- Holds an angle sensor in front of a motor's shaft, so that a drone can stop one propeller at a set angle.
- Datum: the motor's mounting face, with positive heights into the motor.
- The motor has a 24 mm bore. The 15 mm shaft ends at +1, with a magnet flush in it. A 17.6 mm circlip starts at +3.
- The sensor is 12 mm across and 6 mm high. It must face the magnet at 1.5 ± 0.5 mm.
- Its 2.2 mm lead leaves sideways, 2 mm above the sensor's back.
- Behind the face, the motor stands on two bridges, 19 mm apart. There is 8.5 mm of depth between them.
- The motor hangs upside down, in rain and vibration.
- 100 a year.

One hundred small pieces with a stepped pocket don't pay for a mould, so the holder is sintered from PA12.

A 23.8 mm spigot centres it in the motor's bore. It rises 2 mm, which leaves 1 mm to the circlip. The body is 18.4 mm wide, 0.3 mm a side less than the gap between the bridges, so they keep it from turning. At 7.9 mm deep and 30 mm long it is shut in behind the motor.

The 12.2 mm pocket has its floor at -6.5, which puts the sensor's face at -0.5 and gives the 1.5 mm gap. Above it a 16.4 mm recess clears the turning shaft by 0.7 mm all round. A 3.2 mm slot leads the cable out and gives room to pot it, so a pull doesn't reach the sensor. The holder is bonded in, and edges that enter another part have 0.5 mm chamfers.

The model, in FreeCAD:

```python
"""Park sensor holder. Drawn from the motor's mounting face. Its spigot centres it in the bearing bore, and the mount's bridges keep it from turning."""

import FreeCAD as App
import Part
from FreeCAD import Vector

GLUE = 0.1  # bond line
LEAD_IN = 0.5
MOUNT_TOP = 29
MOUNT_NECK = 20.5
MOUNT_WINDOW = (19, 18, 5.5)
BEARING_D = 24
SHAFT_END = 1
PARK_SENSOR_D = 12
PARK_SENSOR_H = 6
PARK_GAP = 1.5
HOLDER_L, HOLDER_SPIGOT, HOLDER_RECESS, HOLDER_SLOT = 30, 2, 16.4, 3.2
PARK_SENSOR_Z = SHAFT_END - PARK_GAP - PARK_SENSOR_H
PLASTIC_PLAY = 0.3

width, depth = MOUNT_WINDOW[0] - 2 * PLASTIC_PLAY, MOUNT_TOP - MOUNT_NECK - 2 * PLASTIC_PLAY
pocket = PARK_SENSOR_D / 2 + GLUE

base = Part.makeBox(width, HOLDER_L, depth, Vector(-width / 2, -HOLDER_L / 2, -depth))
corners = [e for e in base.Edges if abs(e.CenterOfMass.z + depth / 2) < 0.01]
base = base.makeFillet(2, corners)

spigot = Part.makeCylinder(BEARING_D / 2 - GLUE, HOLDER_SPIGOT)
spigot = spigot.common(Part.makeBox(width, HOLDER_L, HOLDER_SPIGOT, Vector(-width / 2, -HOLDER_L / 2, 0)))
holder = base.fuse(spigot).removeSplitter()

bottom = [e for e in holder.Edges if abs(e.CenterOfMass.z + depth) < 0.01]
top = [e for e in holder.Edges if abs(e.CenterOfMass.z - HOLDER_SPIGOT) < 0.01 and isinstance(e.Curve, Part.Circle)]
holder = holder.makeChamfer(LEAD_IN, bottom + top)

# recess and sensor pocket with its lead-in, turned in one piece
recess_z = PARK_SENSOR_Z + PARK_SENSOR_H
profile = Part.makePolygon([
    Vector(0, 0, PARK_SENSOR_Z),
    Vector(0, -pocket, PARK_SENSOR_Z),
    Vector(0, -pocket, recess_z - LEAD_IN),
    Vector(0, -pocket - LEAD_IN, recess_z),
    Vector(0, -HOLDER_RECESS / 2, recess_z),
    Vector(0, -HOLDER_RECESS / 2, recess_z + depth),
    Vector(0, 0, recess_z + depth),
    Vector(0, 0, PARK_SENSOR_Z),
])
holder = holder.cut(Part.Face(profile).revolve(Vector(0, 0, 0), Vector(0, 0, 1), 360))

slot = Part.makeBox(HOLDER_SLOT, HOLDER_L, depth + HOLDER_SPIGOT, Vector(-HOLDER_SLOT / 2, -HOLDER_L, PARK_SENSOR_Z))
holder = holder.cut(slot)  # the sensor's lead is potted in this slot

result = holder.removeSplitter()
Part.show(result)
```
